A camera head's tilt shaft carries a cam whose vane passes two sensors near the ends of travel. The sensors need a seat on the open end of the worm gear's case.

Datum: shaft axis and the case's end face, mm.
- Case: x=−45 to 52 (58 from y=18 up), y=−27 to 29; M4 threads at (±38,±17); a 68 mm wheel chamber is open toward you, and through both long sides to a depth of 29: 46 wide at y=−27, 38 wide at y=29. The wheel, 62.6 across, stands out of both and turns at 2.5 rpm at most
- Cam: a turning hub, 38 across, passes through
- Vane: its near face runs 11.5 above the case
- Sensors: flat, 7.5 thick, range 2.5, each with one M3 screw at (±24,21.5)
- Grease should stay in the chamber
- Load: only the sensors, 6 g each
- Sheltered; 100 a year

The plate's thickness sets the sensing gap. With 3 mm, the sensors' faces stand 10.5 mm above the case and the vane passes 1 mm away, safely within their 2.5 mm range and still clear of contact. The same 3 mm holds six turns of an M3 thread, enough for a 6 g sensor.

So it is a flat piece of 3 mm 5052, cut by laser, with the two M3 holes tapped afterwards. It measures 90 × 56 mm with 5 mm corners and covers most of the wheel chamber's end, which screens the sensors from grease. It does not keep grease in the chamber: the sides stay open, 46 × 29 and 38 × 29 mm, and the wheel's rim stands out of them, so flat covers won't close them either. Before assembly, the teeth must be thinly coated with a clinging NLGI 2 grease, and the chamber not filled; at 2.5 rpm the wheel won't fling that off. The 41 mm hole leaves 1.5 mm round the cam's hub. Four 4.5 mm holes take the case's screws.

CAD program (CadQuery, mm):

```python
"""Limit plate."""

import cadquery as cq

CLEAR = {2.5: 2.9, 3: 3.4, 4: 4.5, 5: 5.5, 6: 6.6, 8: 9}
WORM_CASE_X = (-45, 52)
WORM_CASE_Y = (-27, 29)
CASE_TOP_SCREWS = (76, 34)
LIMIT_SCREWS = [(-24, 21.5), (24, 21.5)]

result = (
    cq.Workplane("XY", origin=(0, sum(WORM_CASE_Y) / 2, 0))
    .box(2 * -WORM_CASE_X[0], WORM_CASE_Y[1] - WORM_CASE_Y[0], 3, centered=(True, True, False))
    .edges("|Z")
    .fillet(5)
    .faces(">Z")
    .workplane(origin=(0, 0, 0))
    .hole(41)
    .rarray(*CASE_TOP_SCREWS, 2, 2)
    .hole(CLEAR[4])
    .pushPoints(LIMIT_SCREWS)
    .hole(3)
)
```
